- Carries two air valves on top of a robot's forearm, and shelters a cable distributor beneath them.
- Datum: box centre, forearm's top face. The face is flat for 67 mm either side.
- Fixing: two cross bars, 12 mm square and 119.6 mm long, at x = ±80, with M4 threads in both ends 6 mm up.
- Valve manifold: 76 x 58 mm, four M4 screws at (±32, ±22). Their tips reach 10 mm below the face that it stands on.
- Distributor: 116 mm wide, 28 high, 15 mm either side of x = -43. Its eight plugs stick out 30 mm toward -x and must stay reachable.
- Load: about 1 kg of valves, at 8 m/s².
- 120 a year.

Valves above and plugs below call for a bridge, open at both ends. One 2 mm DC01 blank with two bends makes it, and the laser cuts all the holes in the flat.

It is 124 mm wide outside, so 120 inside, which slips over the 119.6 mm cross bars and clears the distributor by 2 mm a side. It fits on the forearm's flat of 134 mm.

The height is 40 mm. The screws' tips then end 30 mm above the forearm, 2 mm over the distributor.

The length is 180 mm. It covers the cross bars, and the plugs end 2 mm inside the open end, where fingers reach them. Four screws go in from the sides, so the box lifts off with its valves in place. At 8 m/s² the valves push with only 8 N, so it needs no end walls.

CAD program (build123d, mm):

```python
"""Valve box."""

from build123d import *

def corners(width, height, x=0, y=0):
    """The four corners of a rectangle about x, y."""
    return [(x + i * width / 2, y + j * height / 2) for i, j in ((-1, -1), (1, -1), (1, 1), (-1, 1))]


CLEAR = {3: 3.4, 4: 4.5, 5: 5.5, 6: 6.6, 8: 9, 10: 11, 12: 13.5, 16: 17.5}
BOX = (180, 124, 40)
BOX_T = 2
CLEAT = 12
CLEAT_X = 80
MANIFOLD_SCREWS = corners(64, 44)
DOWN = (Align.CENTER, Align.CENTER, Align.MAX)


def level(z):
    """A face that looks up."""
    return Pos(0, 0, z)


def wall(angle, distance):
    """An upright face that looks toward that angle; its y is the height."""
    return Rot(0, 0, angle) * Plane.YZ.offset(distance).location


def spots(face, points):
    return [face * Pos(*p) for p in points]


def holes(face, points, d, depth):
    with Locations(*spots(face, points)):
        Cylinder(d / 2, depth, align=DOWN, mode=Mode.SUBTRACT)


BOX_SCREWS = [(s * CLEAT_X, CLEAT / 2) for s in (-1, 1)]

length, width, height = BOX
with BuildPart() as box:
    with BuildSketch(Plane.YZ):
        RectangleRounded(width, 2 * height, 2 * BOX_T)
        RectangleRounded(width - 2 * BOX_T, 2 * (height - BOX_T), BOX_T, mode=Mode.SUBTRACT)
        Rectangle(width, height, align=(Align.CENTER, Align.MAX), mode=Mode.SUBTRACT)
    extrude(amount=length / 2, both=True)
    holes(level(height), MANIFOLD_SCREWS, CLEAR[4], BOX_T)
    for angle in (90, 270):
        holes(wall(angle, width / 2), BOX_SCREWS, CLEAR[4], BOX_T)

result = box.part
```
